This is the back half of a hand-held pipette's housing; it holds the battery and carries the finger hook.

- Axes: x from the tip cone's end, z from the pipette's axis. In the head, u runs up and w out of a plane that starts at x = 246, z = 3 and leans back 35°.
- Front shell: meets it at z = 3, then on that plane. Screws 2.2 mm at (234, ±8.8), 1.8 mm at (273.7, ±15.2), driven from behind.
- Drive frame: ears with 2.1 mm holes at (172, ±9), undersides at z = -2.5; foot plate from x = 137 toward the head.
- Board: 1 mm thick, back at w = -3.5; slots 6 x 4.35, long way along u, at u = -12.55, y = ±8.8. On its top, reached through the crown: micro-USB socket at y = -8, reset key at y = 0, power jack at y = 8.
- Battery: 25 x 25 x 8, centre u = 25.7, top w = -5.3, slides in from the crown; keyway 2 wide, 1.5 deep at y = 8.
- Door: u = 24.5 to the crown, w = -13.8 to -4.6; barbs 4.8 wide at u = 20.
- Hook: turns 20° each way on an M2.5 screw at u = 3, w = -24. Stop peg 2.4 mm, 11 mm out. The screw clamps it with 120 N.
- Collar: x = 129 to 141, slips over the foot of both shells, which starts at x = 133.
- Mode keys: oval, 8 x 6, one on each side at u = -1.2, w = -0.9.
- Stand contacts: one on each side at u = 18, w = 0; the shells nip its 2.48 mm neck from y = ±19.3 to ±23.
- 10,000 a year; ethanol wiping.

PC-ABS, injection moulded with a 1.8 mm wall, gives the housing, battery bay and hook seat in one piece.

The hook's screw pulls with 120 N, so a threaded insert 4 mm long takes it, with a conical boss behind the seat. Its 3.2 mm hole is drilled after moulding and the insert is set hot. A slot in the seat stops the peg at both ends of the swing.

The battery slides on two ribs. One stands 1.5 mm higher and enters the keyway, so the battery goes in one way only. Walls at y = ±13.35 guide its sides and bear the board. Windows of 5 x 5.4 mm catch the door's barbs.

At x = 234, spigots 4.2 mm across pass through the board and meet the front shell at z = 10. They locate the board and carry the screws' clamping load past it. Two 1.7 mm pins locate the drive frame. A lip 0.75 mm thick and 1 mm high laps the seam.

The part in CadQuery (millimetres):

```python
"""Rear shell."""

import cadquery as cq
from math import cos, hypot, radians, sin, tan

WALL = 1.8
PLAY = 0.15
SEAM, KNEE, LEAN = 3, 246, 35  # the seam runs along the handle, then leans back with the head
HEAD = cq.Plane((KNEE, 0, SEAM), (cos(radians(LEAN)), 0, -sin(radians(LEAN))), (sin(radians(LEAN)), 0, cos(radians(LEAN))))
FRONT, REAR = 1, -1
ROWS = [  # x, half width, front and its fullness, back and its fullness
    (128, 11.5, 22, 0, -11, 0.15), (136, 11.8, 22.2, 0, -11.3, 0.15), (144, 12.3, 22.4, 0, -11.7, 0.1),
    (152, 13, 22.5, 0, -12.3, 0.05), (160, 13.6, 22.8, 0, -13, 0), (168, 14.2, 23.4, 0, -13.7, 0),
    (176, 14.6, 24.3, 0, -14.3, 0), (184, 14.8, 25.1, 0, -14.7, 0), (192, 14.9, 25.5, 0, -15, 0),
    (200, 14.9, 25.3, 0, -15, 0), (208, 14.9, 24.7, 0, -14.5, 0), (216, 15.4, 24.7, 0, -13.8, 0),
    (224, 17.2, 25, -0.15, -14.3, 0.1), (232, 19.8, 24.2, -0.15, -18.8, 0.3), (240, 21.3, 20.2, 0.15, -24.5, 0.4),
    (248, 21.5, 14.2, 0.65, -29.5, 0.45), (256, 21.2, 7.9, 0.95, -32.5, 0.5), (264, 20.5, 2.1, 1, -34.3, 0.55),
    (272, 19.6, -3.5, 1, -35, 0.65), (280, 18.5, -9.1, 1, -35, 0.65), (288, 17.2, -14.7, 1, -35, 0.65)]
SHELL_FOOT = 133
LIP_T, LIP_H = 0.75, 1  # the seam's lap
LIP_GAPS = [(120, 147, 30), (239.5, 249.5, 30), (257.5, 264, 30), (270, 290, 13)]  # at collar, mode keys, stand contacts and sockets: from, to, half width
CASE_SCREWS, SCREW_SEAT, SCREW_JOINT = [(234, -8.8), (234, 8.8)], 3.8, 10  # under the hook; Z of their heads, and where the posts meet
CROWN_SCREWS, CROWN_SEAT, CROWN_JOINT = [(273.7, -15.2), (273.7, 15.2)], -19.3, -17.7  # behind the battery door
FRAME_PINS, PIN_D, PIN_TOP = [(172, -9), (172, 9)], 1.7, 8
INSERT_HOLE = 3.2
FACE, CROWN, CROWN_R, CROWN_LEAN = 9, 41.5, 62, 6
CROWN_EDGE = {FRONT: 1.8, REAR: 3.5}
MODE_U, MODE_W, MODE_Y, MODE_SIZE = -1.2, -0.9, 19.4, (8, 6)
CONTACT_U, CONTACT_Y, CONTACT_GRIP, CONTACT_HOLE = 18, 23, 3.7, 2.4
BOARD_TOP = -2.5
BOARD_T = 1
BOARD_BACK = BOARD_TOP - BOARD_T
CELL_U = 25.7
CELL_TOP = -5.3
CELL_SIZE = (25, 25, 8)
BAY_Y, BAY_END, BAY_RIB_Y, CELL_KEY, RIB_T = 13.35, 36.9, 8, 1.5, 1.1
DOOR_U = 24.5
DOOR_TOP = -4.6
DOOR_BOTTOM = -13.8
LATCH_U = 20
LATCH_W = -8
LATCH_L = 5
LATCH_H = 5.4
HOOK_U = 3
HOOK_SEAT = -24
HOOK_SET = 20
HOOK_PEG = 11
COLLAR_X = 129
COLLAR_L = 12
FOOT_X = 137
RAIL_BOTTOM = -2.5


def on_head(part):
    """A part drawn in the head's own frame, put in its place."""
    return cq.Workplane(obj=part.val().moved(cq.Location(HEAD)))


def flank(side, u, w, y):
    """A plane on one side of the head, looking outward."""
    return cq.Plane(HEAD.toWorldCoords((u, side * y, w)), HEAD.xDir, (0, side, 0))


def level(x, w):
    """Z of the head's level w at x."""
    return SEAM + (w - (x - KNEE) * sin(radians(LEAN))) / cos(radians(LEAN))


def block(x0, x1, y0, y1, z0, z1):
    return cq.Workplane(origin=(x0, y0, z0)).box(x1 - x0, y1 - y0, z1 - z0, centered=False)


def prism(outline, y0=-80, y1=80):
    """An outline in X and Z, drawn out along Y."""
    return cq.Workplane("XZ", origin=(0, y0, 0)).polyline(outline).close().extrude(y0 - y1)


def post(x, y, z0, z1, d, draft=0.6):
    """A round post along Z that is d across at z0 and widens toward z1."""
    high = abs(z1 - z0)
    cone = cq.Solid.makeCone(d / 2, d / 2 + high * tan(radians(draft)), high)
    return cq.Workplane(obj=cone.moved(cq.Location(cq.Plane((x, y, z0), (1, 0, 0), (0, 0, z1 - z0)))))


def rib(x, y, z, length, width, depth, draft):
    """A rectangular rib that hangs from z and widens downward."""
    spread = 2 * depth * tan(radians(draft))
    return (
        cq.Workplane(origin=(x, y, z))
        .rect(length, width)
        .workplane(offset=-depth)
        .rect(length + spread, width + spread)
        .loft(ruled=True)
    )


def arch(x, half, base, top, full):
    """Half of the body's outline at x: an ellipse at fullness 0, nearly square at 1."""
    blend = [(1, 0), (0.993 - 0.015 * full, 0.21 + 0.39 * full), (0.86 + 0.11 * full, 0.63 + 0.34 * full), (0.33 + 0.22 * full, 1.016 - 0.015 * full)]
    p = [cq.Vector(x, half * a, base + (top - base) * b) for a, b in blend + [(-a, b) for a, b in blend[::-1]]]
    # the knots of the uniform cubic B-spline with the poles p
    points = [
        p[0],
        (p[1] * 3 + p[2] * 7 + p[3] * 2) * (1 / 12),
        (p[2] + p[3] * 4 + p[4]) * (1 / 6),
        (p[3] + p[4] * 4 + p[5]) * (1 / 6),
        (p[4] * 2 + p[5] * 7 + p[6] * 3) * (1 / 12),
        p[7],
    ]
    ends = [(p[1] - p[0]) * 3, (p[7] - p[6]) * 3]
    return cq.Edge.makeSpline(points, tangents=ends, parameters=[0.0, 1.0, 2.0, 3.0, 4.0, 5.0], scale=False)


def beyond_seam(side):
    return prism([(80, SEAM), (KNEE, SEAM), (330, level(330, 0)), (330, side * 90), (80, side * 90)])


def body(side, inset=0.0):
    """The solid front or rear half of handle and head, inset from its skin."""
    sections, k = [], 2 if side == FRONT else 4
    for before, row, after in zip(ROWS[:1] + ROWS, ROWS, ROWS[1:] + ROWS[-1:]):
        wide, high = (inset * hypot(1, (after[i] - before[i]) / (after[0] - before[0])) for i in (1, k))
        curve = arch(row[0], row[1] - wide, min(SEAM, level(row[0], 0)) - side * 1.5, row[k] - side * high, row[k + 1])
        sections.append(cq.Wire.assembleEdges([curve, cq.Edge.makeLine(curve.endPoint(), curve.startPoint())]))
    crown = (
        cq.Workplane(cq.Plane((-CROWN_R, 0, -70), (0, 1, 0), (0, 0, 1)))
        .circle(CROWN_R - inset)
        .extrude(120)
        .rotate((0, 0, 0), (0, 1, 0), -CROWN_LEAN)
        .translate((CROWN, 0, 0))
    )
    half = cq.Workplane(obj=cq.Solid.makeLoft(sections)).cut(on_head(block(20, 80, -40, 40, -50, 20).cut(crown)))
    if not inset:
        rim = max(half.faces("%CYLINDER").edges().vals(), key=lambda e: e.Length())
        half = half.newObject([rim]).fillet(CROWN_EDGE[side])
    return half.cut(beyond_seam(-side)).cut(on_head(block(-60, 60, -40, 40, FACE - inset, 40)))


def collar_form(*stations):
    """The egg-shaped outline of the handle's foot, which widens toward the head; a station is x and an inset."""
    rings = []
    for x, inset in stations:
        grow = 0.035 * (x - COLLAR_X) - inset
        rings.append(cq.Wire.assembleEdges([arch(x, 12.1 + grow, SEAM, 22.4 + grow, 0), arch(x, 12.1 + grow, SEAM, -11.6 - grow, 0.15)]))
    return cq.Workplane(obj=cq.Solid.makeLoft(rings, True))


def foot_lining():
    """It keeps the shells' wall full where they step down into the collar"""
    form = collar_form((COLLAR_X, 3), (COLLAR_X + COLLAR_L + 1, 3), (147, 1.2))
    return block(120, 146.5, -20, 20, -20, 30).cut(form.translate((0, 0, 0.3)))


def seam_raised(inset, high):
    """The rear half's two seam faces, drawn upward."""
    faces = sorted(body(REAR, inset).faces("%PLANE").vals(), key=lambda f: f.Area())[-2:]
    raised = cq.Workplane()
    for face in faces:
        raised = raised.union(cq.Solid.extrudeLinear(face, cq.Vector(0, 0, high)))
    return raised


def seam_lip():
    """The rear shell's lip"""
    lip = seam_raised(WALL - LIP_T, LIP_H).cut(seam_raised(WALL, 2 * LIP_H))
    for x0, x1, half in LIP_GAPS:
        lip = lip.cut(block(x0, x1, -half, half, -40, 10))
    return lip


SOCKETS = [(-8, 8.6, 3.1), (8, 5.4, 4.1)]  # micro-USB B serial port and 2.35 x 0.7 power jack: y, width, height


def socket_notches():
    """In the crown, on the seam; the last is the reset key's pinhole"""
    return [on_head(block(36, 43, y - wide / 2, y + wide / 2, BOARD_TOP - 0.2, max(BOARD_TOP + high, 0.3))) for y, wide, high in SOCKETS + [(0, 1.4, 1.5)]]


def seam_fittings():
    """What both shells share on the seam: the bosses and pads to add, and the openings to cut."""
    bosses = cq.Workplane()
    for side in (1, -1):
        cone = cq.Solid.makeCone(3.1, 2.9, 3.2)
        bosses = bosses.union(cone.moved(cq.Location(flank(side, CONTACT_U, 0, CONTACT_Y - 3.2))))
        bosses = bosses.union(
            cq.Workplane(flank(side, MODE_U, MODE_W, MODE_Y))
            .ellipse(MODE_SIZE[0] / 2 + 1.1, MODE_SIZE[1] / 2 + 1.1)
            .extrude(0.9)
        )
    openings = (
        block(120, COLLAR_X + COLLAR_L, -20, 20, -20, 30)
        .cut(collar_form((COLLAR_X, 1.3), (145, 1.3)))
        .union(prism([(120, -20), (SHELL_FOOT + 0.3, -20), (SHELL_FOOT, SEAM), (SHELL_FOOT + 0.3, 30), (120, 30)]))
    )
    for side in (1, -1):
        openings = (
            openings
            .union(cq.Workplane(flank(side, CONTACT_U, 0, CONTACT_Y + 1)).circle(CONTACT_HOLE / 2).extrude(-6))
            .union(cq.Workplane(origin=HEAD.toWorldCoords((CONTACT_U, side * (CONTACT_Y - CONTACT_GRIP - 1), 0))).box(4, 2, 4))
            .union(
                cq.Workplane(flank(side, MODE_U, MODE_W, MODE_Y - 1))
                .ellipse(MODE_SIZE[0] / 2 + PLAY, MODE_SIZE[1] / 2 + PLAY)
                .extrude(5)
            )
            .union(
                cq.Workplane(flank(side, MODE_U, MODE_W, MODE_Y))
                .ellipse(MODE_SIZE[0] / 2 + 1.1, MODE_SIZE[1] / 2 + 1.1)
                .extrude(-1.6)
            )
        )
    for notch in socket_notches():
        openings = openings.union(notch)
    return bosses, openings


def hook_seat(inset):
    """The round recess that the hook turns in; it flares toward the crown."""
    rims = []
    for deep in (0, 14):
        plane = cq.Plane((HOOK_U + 3 + deep / 2, 0, HOOK_SEAT + inset - deep), (0, 1, 0), (0, 0, -1))
        rim = cq.Wire.makeCircle(16.2 + inset + deep / 2, cq.Vector(0, 0, 0), cq.Vector(0, 0, 1))
        rims.append(rim.moved(cq.Location(plane)))
    return on_head(cq.Workplane(obj=cq.Solid.makeLoft(rims, True)))


bosses, openings = seam_fittings()
lip, lining = seam_lip(), foot_lining()
cell_floor, cell_end = CELL_TOP - CELL_SIZE[2], CELL_U - CELL_SIZE[0] / 2 - 0.1

# the battery slides on two ribs; the higher one is its key
inside = rib(257, -BAY_RIB_Y, -8, 22.5, RIB_T, 30, 0.5).union(rib(257, BAY_RIB_Y, -8, 22.5, RIB_T, 30, 0.5))
for y, top in ((-10, cell_floor), (10, cell_floor + CELL_KEY)):
    inside = inside.cut(on_head(prism([(cell_end, top), (50, top), (50, top + 20), (cell_end - 14.8, top + 20)], 0, y)))
inside = inside.cut(on_head(block(-5, 20, -10, 10, -9, 9)))
for y in (-BAY_Y, BAY_Y):  # the bay's walls also bear the board and locate the door
    inside = inside.union(rib(262.5, y, -6, 17, RIB_T, 30, 0.5))
inside = inside.cut(on_head(block(BAY_END, 50, -20, 20, DOOR_BOTTOM, 0)))
for x, y in CASE_SCREWS:
    inside = inside.union(post(x, y, 11, -30, 6.5))
inside = inside.cut(on_head(block(-25, 45, -30, 30, BOARD_BACK, 20)))
for x, y in CASE_SCREWS:  # spigots that locate the board and take the screws' load past it
    inside = inside.union(post(x, y, SCREW_JOINT, SCREW_SEAT, 4.2))
for x, y in CROWN_SCREWS:  # lugs over the door's opening
    lug = rib(x + 1.3, y * 1.11, CROWN_JOINT, 10, 8, 9, 0.6)
    inside = inside.union(lug.cut(on_head(block(20, 50, -30, 30, -20, DOOR_TOP))))
inside = inside.union(prism([(FOOT_X - 0.02, -3.3), (FOOT_X + 0.07, -12), (FOOT_X - 1.7, -12), (FOOT_X - 1.5, -3.3)], -12, 12))  # bears the frame's foot plate
spread = 2 * 13 * tan(radians(0.6))
for x, y in FRAME_PINS:
    inside = inside.union(
        cq.Workplane(origin=(x, y * 1.3, RAIL_BOTTOM))
        .slot2D(8, 2.6, 90)
        .workplane(offset=-13)
        .slot2D(8 + spread, 2.6 + spread, 90)
        .loft(ruled=True)
    )
inside = inside.intersect(body(REAR, 1.0).union(block(225, 245, -13, 13, 0, 20)))
inside = inside.cut(hook_seat(1.0))
for x, y in FRAME_PINS:
    inside = inside.union(post(x, y, PIN_TOP, RAIL_BOTTOM - 0.5, PIN_D))
inside = inside.union(on_head(cq.Workplane(obj=cq.Solid.makeCone(5.4, 3, 3, cq.Vector(HOOK_U, 0, HOOK_SEAT + 1)))))

shell = (
    body(REAR)
    .union(bosses.intersect(beyond_seam(REAR)))
    .cut(hook_seat(0))
    .cut(body(REAR, WALL).cut(hook_seat(WALL)).cut(lining))
    .union(lip)
    .cut(on_head(block(DOOR_U, 50, -80, 80, DOOR_BOTTOM, DOOR_TOP)))
    .union(inside)
    .cut(openings)
)
for side in (1, -1):
    shell = shell.cut(cq.Workplane(flank(side, LATCH_U, LATCH_W, 17.2)).rect(LATCH_L, LATCH_H).extrude(6))
    # the contact's seat opens the way that the shell goes on
    shell = shell.cut(
        cq.Workplane(origin=HEAD.toWorldCoords((CONTACT_U, side * CONTACT_Y, 0)))
        .box(CONTACT_HOLE, 2 * CONTACT_GRIP + 1, 3, centered=(True, True, False))
    )
for x, y in CASE_SCREWS:
    shell = shell.cut(post(x, y, SCREW_SEAT, -30, 4.5)).cut(post(x, y, 0, 12, 2.3))
for x, y in CROWN_SCREWS:
    shell = shell.cut(post(x, y, CROWN_SEAT, -25, 3.6)).cut(post(x, y, CROWN_SEAT - 1, CROWN_JOINT + 1, 2))

# the slot that ends the hook's swing
slot_u, slot_half = HOOK_U + HOOK_PEG + 0.3, HOOK_PEG * sin(radians(HOOK_SET)) + 2.45 / 2
a = HEAD.toWorldCoords((slot_u - 2.4, 0, HOOK_SEAT))
b = HEAD.toWorldCoords((slot_u + 2.4, 0, HOOK_SEAT))
shell = shell.cut(prism([(a.x, a.z), (b.x, b.z), (b.x, b.z + 2.4), (a.x, a.z + 2.4)], -slot_half, slot_half))

# 0.3 under the M2.5 insert's knurl
shell = shell.cut(on_head(cq.Workplane(origin=(HOOK_U, 0, HOOK_SEAT)).cylinder(9, INSERT_HOLE / 2)))

result = shell
```
